A camera head hangs on one side of an arm, and this hub is its only support and its axle. Two camera leads, 1.7 and 1.3 thick, run through it and twist over 225 degrees. Their plugs need a 3 mm passage, one after the other.

Distances run along the axis from the hub's end in the head.

- Head: its wall has a seat facing the head's inside, 3 from the datum, with a pocket of 37.25. Four M2 screws come through from the arm's side on a 32 mm circle. The wall's opening is about 27.
- Bearings: 15 x 21 x 4, at 5.5 to 9.5 and 15.5 to 19.5; shoulder 16.9 at most. A spring washer follows, to 21.
- Clutch: a keyed plate at 21 passes 0.5 N m. Then come a sleeve of 12 bore and an M12 x 0.75 nut, 27.2 to 30.2.

A hand may press the head with 100 N, 26.5 outside the datum. 30,000 a year.

The hand's load acts 34 mm outside the nearer bearing's centre, which makes 3,400 N mm. A 15 mm shaft with an 8 mm bore has a section modulus of about 304 mm³, so it sees 11 MPa. Aluminium 6061-T6 is ample and keeps weight off the head.

It is turned from bar in one piece. The flange, 37 across and 3 thick, centres in the wall's pocket and carries four M2 threads right through. A 16.9 neck forms the bearing shoulder, followed by the 15 mm seat. The end is 12 across, with flats 11 apart for the clutch plate and an M12 x 0.75 thread.

The bore passes one plug beside the other lead and leaves them room to twist. It still leaves 1.5 of wall at the flats. Both mouths have a 0.6 bevel, so that the leads don't chafe.

The model, in build123d:

```python
"""Tilt hub. Hollow, for the head's leads.

Z runs along the axis, from the head into the arm. The hub's end in the head, the brief's datum, is at Z = -23.5.
"""

import math
from build123d import *

WEB_T = 2
SEAT_D = 12
SEAT_FLATS = 11
SHAFT_END = 7
FRICTION_T = 0.5
CLUTCH_T = 1
CLUTCH_FACE = WEB_T / 2 + FRICTION_T + CLUTCH_T
THRUST_T = 1.5
BEARING_W = 4
SPACER_L = 6
LIP_S = -CLUTCH_FACE - THRUST_T
BEARINGS_S = (LIP_S - BEARING_W, LIP_S - 2 * BEARING_W - SPACER_L)
TILT_BEARING = (15, 16.9, 19.2, 21)
HUB_BORE, FLANGE_D, FLANGE_S, HUB_PCD = 8, 37, (-23.5, -20.5), 32
M2 = 2
BASE = (Align.CENTER, Align.CENTER, Align.MIN)
CUT = Mode.SUBTRACT


def tan(degrees):
    return math.tan(math.radians(degrees))


def polar(r, degrees):
    return r * math.cos(math.radians(degrees)), r * math.sin(math.radians(degrees))


def level(z):
    return Plane.XY.offset(z)


def rect(x0, x1, y0, y1):
    return [(x0, y0), (x1, y0), (x1, y1), (x0, y1)]


def outline(points, radius=0):
    with BuildSketch(mode=Mode.PRIVATE) as sketch:
        turn = sum(a[0] * b[1] - a[1] * b[0] for a, b in zip(points, points[1:] + points[:1]))
        Polygon(*(points if turn > 0 else points[::-1]), align=None)
        if radius:
            fillet(sketch.vertices(), radius)
    return sketch.sketch


def pad(on, shape, height, draft=0, radius=0, mode=Mode.ADD):
    """Extrudes an outline from a plane, narrowing by the draft."""
    face = (on * (outline(shape, radius) if isinstance(shape, list) else shape)).face()
    way = on.z_dir * math.copysign(1, height)
    extrude(face if face.normal_at().dot(way) > 0 else -face, abs(height), taper=draft, mode=mode)


def pins(on, points, d, height, draft=0, mode=Mode.ADD):
    """Round bosses or holes that stand on a plane, narrowing by the draft."""
    with Locations(*[on * Pos(*p) * Rot(180 * (height < 0), 0, 0) for p in points]):
        if draft:
            Cone(d / 2, d / 2 - abs(height) * tan(draft), abs(height), align=BASE, mode=mode)
        else:
            Cylinder(d / 2, abs(height), align=BASE, mode=mode)


def holes(on, points, d, depth, draft=0):
    pins(on, points, d, depth, draft, CUT)


def turn(profile, mode=Mode.ADD, at=Plane.XY):
    """Revolves a profile of (radius, height) about the plane's normal."""
    face = Plane(at.origin, at.x_dir, -at.y_dir) * outline(profile)
    revolve(face.face(), Axis(at.origin, at.z_dir), mode=mode)


FLATS_S = -CLUTCH_FACE


def shaft_end(bearing):
    """From the bearings' shoulder, past the clutch plate's, to the threaded end."""
    r, seat = bearing[0] / 2, SEAT_D / 2
    return [(bearing[1] / 2, BEARINGS_S[1]), (r, BEARINGS_S[1]), (r, FLATS_S - 0.3), (r - 0.3, FLATS_S), (seat, FLATS_S), (seat, SHAFT_END - 0.5), (seat - 0.5, SHAFT_END)]


def cut_flats():
    for side in (1, -1):
        pad(level(FLATS_S), rect(-SEAT_D, SEAT_D, side * SEAT_FLATS / 2, side * SEAT_D), SHAFT_END + 4, mode=CUT)


HUB_PROFILE = [(FLANGE_D / 2 - 0.3, FLANGE_S[0]), (FLANGE_D / 2, FLANGE_S[0] + 0.3), (FLANGE_D / 2, FLANGE_S[1] - 0.3), (FLANGE_D / 2 - 0.3, FLANGE_S[1]), (TILT_BEARING[1] / 2, FLANGE_S[1])] + shaft_end(TILT_BEARING)
HUB_SCREWS = [polar(HUB_PCD / 2, a) for a in (45, 135, 225, 315)]

r = HUB_BORE / 2
with BuildPart() as hub:
    turn([(r, FLANGE_S[0] + 0.6), (r + 0.6, FLANGE_S[0])] + HUB_PROFILE + [(r + 0.6, SHAFT_END), (r, SHAFT_END - 0.6)])
    cut_flats()
    holes(level(FLANGE_S[0]), HUB_SCREWS, M2, FLANGE_S[1] - FLANGE_S[0])

result = hub.part
```
